This lid closes an arm of a toy quadcopter that rises to an infrared emitter at the rim. It covers the leads and keeps the emitter's sleeve in its bed. Radii r from the toy's axis, heights z from the table, in mm.

- Arm top: z = 22.3 out to r = 34, a ramp to z = 32.2 at r = 46.3, then level. Width 7.4 at r = 18, about 5 beyond 34. The channel is 4.5 wide at r = 25.6.
- Sleeve: diameter 5.6, axis at z = 32.2, from r = 51.8. Its key, 1.7 wide and 1.4 along the arm, rises to z = 35.7 at r = 53.1.
- Beside the bed, a plate from z = 30.6 to 32.2 has two slots, r = 51.4 to 54.8, 2.1 to 4.4 from the centreline. Outside each slot a wall rises from the plate to z = 33.6, r = 50.6 to 55.6, from 4.4 off the centreline.
- Pod cover: a cup of diameter 4.8 passes at r = 21.8; its edge presses at z = 23.1 inside r = 20.8.
- Lamp at r = 28.6: lens 1.8, shoulder at z = 22.3, to be held.
- Cage: beyond r = 56.8, and above z = 36.7.
- 400,000 a year.

The emitter aims only as well as its sleeve lies, so the outer end of this lid is a stop over it. A hood with 0.75 mm walls covers the bed, its roof 0.05 mm above the sleeve. The sleeve's key stands in a window of 1.6 x 1.9 mm, which stops it from sliding or turning. The hood ends at r = 56.6 and z = 35.8, inside the cage.

Two legs go down through the slots and snap under the plate. Each barb is 0.5 mm proud and catches about 0.4 mm, with 0.2 mm of height to spare so that it always clicks home. The lid can lift by as much, and the sleeve's rear end then by 0.25 mm: over the 4.8 mm under the hood, a tilt of about 3°. That is small enough: a 3 mm emitter's beam falls to half at 10° or more off its axis, and at 3° still has over nine tenths. PP takes the legs' bending as they snap in, and injection moulding forms lid, hood and legs in one piece, on a parting that climbs with the ramp.

The inner end lies under the pod cover, with a 5.1 mm hole for the cup. A 4.3 mm rib centres the lid in the channel. The lamp's lens is gripped in a 1.76 mm hole, so it comes on with the lid.

The model, in OpenSCAD:

```openscad
// Sensor cover.

$fn = 96;

DRAFT = 0.6;  // degrees, on the sides of lid and hood; of the other faces along the pull, only the legs' inner ones and the rib's ends slope
PLAY = 0.1;  // between mouldings that nest
CHAMFER = 0.3;  // lead-in on posts, spigots and bores
LATCH_PLAY = 0.2;  // behind each barb, so that it snaps in at both mouldings' tolerance
RIM_Z = 32.2;
WALL = 0.9;
THIN = 0.75;
POD_R = 18.3;
DECK_Z = 15;
ARM_TOP = 22.3;
ARM_ROOT = 3.8;
ARM_HALF = 2.65;
ARM_KNEE = 34;
EAR_R = 21.8;
EAR_D = 4.8;
LAMP_R = 28.6;
COVER_KEY_R = 25.6;
COVER_KEY_H = 1;
SENSOR_KEY_HALF = 2.15;
CUP_PLAY = 0.15;
RAMP_END = 46.3;
HOLDER_FROM = 49.8;
HOLDER_TO = 56.6;
HOLDER_HALF = 4.3;
HOLDER_PLATE = 1.6;
HOLDER_TOP = 35.8;
CLIP_FROM = 51.5;
CLIP_TO = 54.7;
CLIP_BARB = 0.5;
COVER_R = 19.1;
COVER_SKIRT = 1.05;
COVER_T = 0.8;  // of the arm covers
SLEEVE_FROM = 51.8;
KEY_AT = 1.3;  // the sleeve's key shows in the window of the arm cover
KEY_L = 1.4;
KEY_W = 1.7;
LAMP_D = 1.8;

eps = 0.01;

// What the draft takes off over that height.
function lean(height) = height * tan(DRAFT);

// Half the width of an arm at its deck: it tapers from the pod to its knee.
function arm_half(x) =
    ARM_HALF + max(ARM_KNEE - x, 0) * (ARM_ROOT - ARM_HALF) / (ARM_KNEE - POD_R + WALL);

// A block that narrows by the draft toward z1.
module bar(x0, x1, half, z0, z1) {
    length = x1 - x0;
    inset = lean(z1 - z0);
    translate([(x0 + x1) / 2, 0, z0])
        linear_extrude(z1 - z0, scale = [1 - 2 * inset / length, 1 - inset / half])
            square([length, 2 * half], center = true);
}

// A side profile of (x, z), half to each side of y = 0.
module slab(points, half) {
    rotate([90, 0, 0])
        linear_extrude(2 * half, center = true)
            polygon(points);
}

// A thin slice across an arm, with drafted sides.
module arm_section(x) {
    low = arm_half(x);
    high = low - lean(HOLDER_TOP + 1 - DECK_Z);
    translate([x, 0, 0])
        rotate([90, 0, 90])
            linear_extrude(eps)
                polygon([
                    [-low, DECK_Z], [low, DECK_Z],
                    [high, HOLDER_TOP + 1], [-high, HOLDER_TOP + 1]
                ]);
}

// An arm between the motors.
module arm(start, end) {
    hull() {
        arm_section(start);
        arm_section(ARM_KNEE);
    }
    hull() {
        arm_section(ARM_KNEE);
        arm_section(end);
    }
}

// For the pod cover's ear, with a lead-in, and for the lamp, whose lens it grips.
module arm_cover_holes() {
    r = EAR_D / 2 + CUP_PLAY;
    top = ARM_TOP + COVER_T;
    translate([EAR_R, 0, 0])
        rotate_extrude()
            polygon([
                [0, ARM_TOP - eps], [r, ARM_TOP - eps], [r, top - 0.2],
                [r + 0.2 + eps, top + eps], [0, top + eps]
            ]);
    translate([LAMP_R, 0, ARM_TOP - eps])
        cylinder(r = LAMP_D / 2 - 0.02, h = COVER_T + 2 * eps);
}

// A rib across an arm's channel, with a lead-in at each end.
module cover_key(half) {
    low = ARM_TOP - COVER_KEY_H;
    translate([COVER_KEY_R, 0, 0])
        rotate([0, 0, 90])
            slab([
                [half, ARM_TOP + 0.2],
                [half - 0.02, low + 1.5 * CHAMFER],
                [half - 1.5 * CHAMFER, low],
                [-half + 1.5 * CHAMFER, low],
                [-half + 0.02, low + 1.5 * CHAMFER],
                [-half, ARM_TOP + 0.2]
            ], THIN / 2);
}

COVER_FROM = COVER_R - COVER_SKIRT + 0.3;

// The lid along the arm, from the side.
LID_SIDE = [
    [COVER_FROM, ARM_TOP],
    [ARM_KNEE, ARM_TOP],
    [RAMP_END, RIM_Z],
    [HOLDER_FROM + 1, RIM_Z],
    [HOLDER_FROM + 1, HOLDER_TOP - 0.2],
    [HOLDER_FROM + 0.1, HOLDER_TOP - 0.2],
    [HOLDER_FROM - 1.3, RIM_Z + 2.5],
    [RAMP_END + 0.9, RIM_Z + 1.2],
    [RAMP_END - 0.4, RIM_Z + 0.7],
    [ARM_KNEE - 0.3, ARM_TOP + COVER_T],
    [COVER_FROM + lean(COVER_T), ARM_TOP + COVER_T]
];

// The cover of an optic's holder, with its long top edges chamfered.
module hood() {
    c = 0.4;
    edge = HOLDER_HALF - lean(HOLDER_TOP - RIM_Z);
    difference() {
        bar(HOLDER_FROM, HOLDER_TO, HOLDER_HALF, RIM_Z, HOLDER_TOP);
        for (side = [0, 1])
            mirror([0, side, 0])
                translate([HOLDER_FROM - 1, 0, 0])
                    rotate([90, 0, 90])
                        linear_extrude(HOLDER_TO - HOLDER_FROM + 2)
                            polygon([
                                [edge - 2 * c - lean(c), HOLDER_TOP + c],
                                [edge + c + 2 * lean(c), HOLDER_TOP - 2 * c],
                                [edge + c + 2 * lean(c), HOLDER_TOP + c]
                            ]);
    }
}

// Under the cover of an optic's holder.
module hood_room() {
    roof = HOLDER_TOP - THIN;
    bar(HOLDER_FROM + THIN, HOLDER_TO + 1, HOLDER_HALF - THIN, RIM_Z - 0.01, roof);
    slab([
        [RAMP_END + 0.3, RIM_Z - 0.01],
        [RAMP_END + 1.3, RIM_Z + 0.45],
        [HOLDER_FROM - 0.8, RIM_Z + 1.9],
        [HOLDER_FROM + 0.4, roof - 0.3],
        [HOLDER_FROM + 2, roof - 0.3],
        [HOLDER_FROM + 2, RIM_Z - 0.01]
    ], ARM_HALF - THIN - 0.15);
}

// The two legs that snap in under the holder's plate.
module legs() {
    catch = RIM_Z - HOLDER_PLATE - LATCH_PLAY;
    inside = HOLDER_HALF - THIN;
    leg = [
        [inside + 0.05, RIM_Z + 0.5],
        [HOLDER_HALF - 0.2, RIM_Z + 0.5],
        [HOLDER_HALF, RIM_Z],
        [HOLDER_HALF, catch],
        [HOLDER_HALF + CLIP_BARB, catch],
        [HOLDER_HALF + CLIP_BARB, catch - 0.4],
        [inside + 0.55, catch - 1.3],
        [inside + 0.1, catch - 1.3]
    ];
    for (angle = [90, 270])
        translate([(CLIP_FROM + CLIP_TO) / 2, 0, 0])
            rotate([0, 0, angle])
                slab(leg, (CLIP_TO - CLIP_FROM) / 2 - 0.05);
}

// Shows the sleeve's key.
module window() {
    translate([
        SLEEVE_FROM + KEY_AT - KEY_L / 2 - PLAY,
        -KEY_W / 2 - PLAY,
        HOLDER_TOP - THIN - eps
    ])
        cube([KEY_L + 2 * PLAY, KEY_W + 2 * PLAY, THIN + 2 * eps]);
}

module sensor_cover() {
    difference() {
        union() {
            intersection() {
                arm(COVER_FROM - 1, HOLDER_FROM + 2);
                slab(LID_SIDE, 6);
            }
            hood();
        }
        hood_room();
        arm_cover_holes();
        window();
    }
    legs();
    cover_key(SENSOR_KEY_HALF);
}

sensor_cover();
```
